What it does: covers a water meter's dial in a dirty pit, and is flipped open with one finger to read it. Zero is the top face of the meter's head ring, at its centre; angles are from the hinge.

- Ring: 111 mm across at the top.
- Hinge: 3 mm pin, 60.5 mm out, 3.5 mm below the face. Two ears on the ring, centred 6.3 mm either side of the middle, up to 5.2 mm thick.
- Stop on the ring: a face 32 mm wide, 7 degrees off vertical, 3.3 mm from the pin's axis, starting 7 mm below it. The lid must come to rest there, past upright.
- Under the lid: sensor and cable, up to 8 mm high within 20 mm of the centre.
- A 3.6 mm cable leaves at 118 or 242 degrees.
- Load: 50 N on the free edge when open.
- Total height at most 34 mm over the face; 20,000 a year.

Polycarbonate takes knocks and can be moulded with the hinge in one piece. The dome is 102 mm across, 17.2 mm high and 2.8 mm thick, which clears the sensor and cable.

A tab at 180 degrees reaches 58 mm from the centre, 2.5 mm beyond the ring and 2.5 mm above its face, so a fingertip gets under it. Two notches, 5.2 mm wide and 6 mm high, let the cable out on either side.

Three 7 mm knuckles run beside and between the ears on a 3.2 mm bore. Their flat backs meet the stop at 173 degrees. With 50 N on the tab, 118.5 mm from the pin, they share at least 470 N, so a cored block ties them together and into the dome. I estimate 54 MPa against a yield near 62: a thin margin, to be tested.

The model, in CadQuery:

```python
"""Lid. Shut, with the hinge toward +x."""

from math import radians, tan
import cadquery as cq

HINGE_R = 60.5
HINGE_DROP = 3.5
HINGE_PIN = 3
HINGE_EAR_Y = 6.3
KNUCKLE_R = 3.3
KNUCKLE_W = 7
KNUCKLE_H = 10
HINGE_W = 4 * HINGE_EAR_Y + KNUCKLE_W
LID_R = 51
LID_H = 17.2
LID_WALL = 2.8
NOTCH_ANGLE = 62
THUMB_R, THUMB_LIFT = 58, 2.5  # the tab stands out over the head ring, and clear of it
PLAY = 0.2
DRAFT = 0.6


def lean(height, angle=DRAFT):
    return height * tan(radians(angle))


def outline(*points):
    """A sketch through the corners; a third number rounds that corner."""
    corners = [p[:2] for p in points]
    sketch = cq.Sketch().polygon([*corners, corners[0]])
    for p in points:
        if len(p) == 3:
            corner = cq.selectors.NearestToPointSelector((p[0], p[1], 0))
            sketch = sketch.reset().vertices(corner).fillet(p[2])
    return sketch.reset()


def turned(*points):
    """The solid that a half section (r, z) sweeps about z."""
    return cq.Workplane("XZ").placeSketch(outline(*points)).revolve(360, (0, 0, 0), (0, 1, 0))


def pad(length, width, z0, z1, draft=DRAFT, radius=0):
    """A block from z0, where it has its size, to z1."""
    sections = []
    for z, less in ((z0, 0), (z1, 2 * lean(abs(z1 - z0), draft))):
        section = cq.Sketch().rect(length - less, width - less)
        if radius:
            section = section.vertices().fillet(radius).reset()
        sections.append(section.moved(cq.Location(cq.Vector(0, 0, z))))
    return cq.Workplane("XY").placeSketch(*sections).loft(ruled=True)


def lid_dish(wall):
    """The lid's skin, or with a wall the room inside it."""
    dish = turned((0, 0), (LID_R - wall, 0), (LID_R - 2.5 - wall, LID_H - 6.7 - wall, 7 - wall), (0, LID_H - wall))
    thin = 0.7 * wall
    sections = [
        outline((thin - reach, thin - half), (-40, thin - half - 2), (-40, half + 2 - thin), (thin - reach, half - thin))
        .moved(cq.Location(cq.Vector(0, 0, z)))
        for z, reach, half in ((0, THUMB_R, 10.5), (THUMB_LIFT + 2.5 - thin, THUMB_R - 0.2, 10.4), (12 - wall, LID_R - 6, 10))
    ]
    return dish.union(cq.Workplane("XY").placeSketch(*sections).loft(ruled=True))


def lid_notches():
    """Two for the cable, and the room for a finger under the tab."""
    notch = (
        cq.Workplane("YZ", origin=(LID_R - 6, 0, 0))
        .placeSketch(outline((-2.6, 0), (2.6, 0), (2, 6, 1.9), (-2, 6, 1.9)))
        .extrude(8)
    )
    finger = (
        cq.Workplane("XZ")
        .polyline([(-LID_R, 0), (2 - THUMB_R, THUMB_LIFT), (-2 - THUMB_R, THUMB_LIFT), (-2 - THUMB_R, 0)])
        .close()
        .extrude(14, both=True)
    )
    return [*[notch.rotate((0, 0, 0), (0, 0, 1), 180 + side * NOTCH_ANGLE) for side in (1, -1)], finger]


back, front = HINGE_R + KNUCKLE_R, HINGE_R - KNUCKLE_R
knuckle = (
    cq.Workplane("XZ")
    .placeSketch(outline((LID_R - 4, 0), (front, 0), (front, -HINGE_DROP - KNUCKLE_R, KNUCKLE_R - 0.1), (back, -HINGE_DROP - KNUCKLE_R, KNUCKLE_R - 0.1),
                         (back, 0), (back - 0.1, KNUCKLE_H, 1), (LID_R - 4, KNUCKLE_H)))
    .extrude(KNUCKLE_W / 2, both=True)
    .intersect(pad(40, KNUCKLE_W, 0, KNUCKLE_H + 1).union(pad(40, KNUCKLE_W, 0, -7)).translate((HINGE_R, 0, 0)))
)

lid = pad(14, HINGE_W + 1, 0, KNUCKLE_H + 1, 1, 1).translate((LID_R - 4, 0, 0))  # ties the knuckles together and into the dome
for k in (-1, 0, 1):
    lid = lid.union(knuckle.translate((0, 2 * k * HINGE_EAR_Y, 0)))
for k in (-1, 0, 1):
    lid = lid.cut(pad(16.6, 2.4, KNUCKLE_H + 1, 2, 2, 0.8).translate((HINGE_R - 6.8, 2 * k * HINGE_EAR_Y, 0)))  # cored down to the dome
for side in (-1, 1):
    lid = lid.cut(pad(6, 2 * HINGE_EAR_Y - KNUCKLE_W + 0.4, KNUCKLE_H + 1, 2, 2, 0.8).translate((LID_R - 2.4, side * HINGE_EAR_Y, 0)))
lid = lid.union(lid_dish(0)).cut(lid_dish(LID_WALL))

notch_pad = pad(2.6, 12, 0, 9, 1).translate((LID_R - LID_WALL, 0, 0)).intersect(lid_dish(0.5))
for side in (-1, 1):
    lid = lid.union(notch_pad.rotate((0, 0, 0), (0, 0, 1), 180 + side * NOTCH_ANGLE))
for notch in lid_notches():
    lid = lid.cut(notch)
lid = lid.cut(cq.Workplane("XZ", origin=(HINGE_R, 0, -HINGE_DROP)).circle((HINGE_PIN + PLAY) / 2).extrude(20, both=True))

result = lid
```
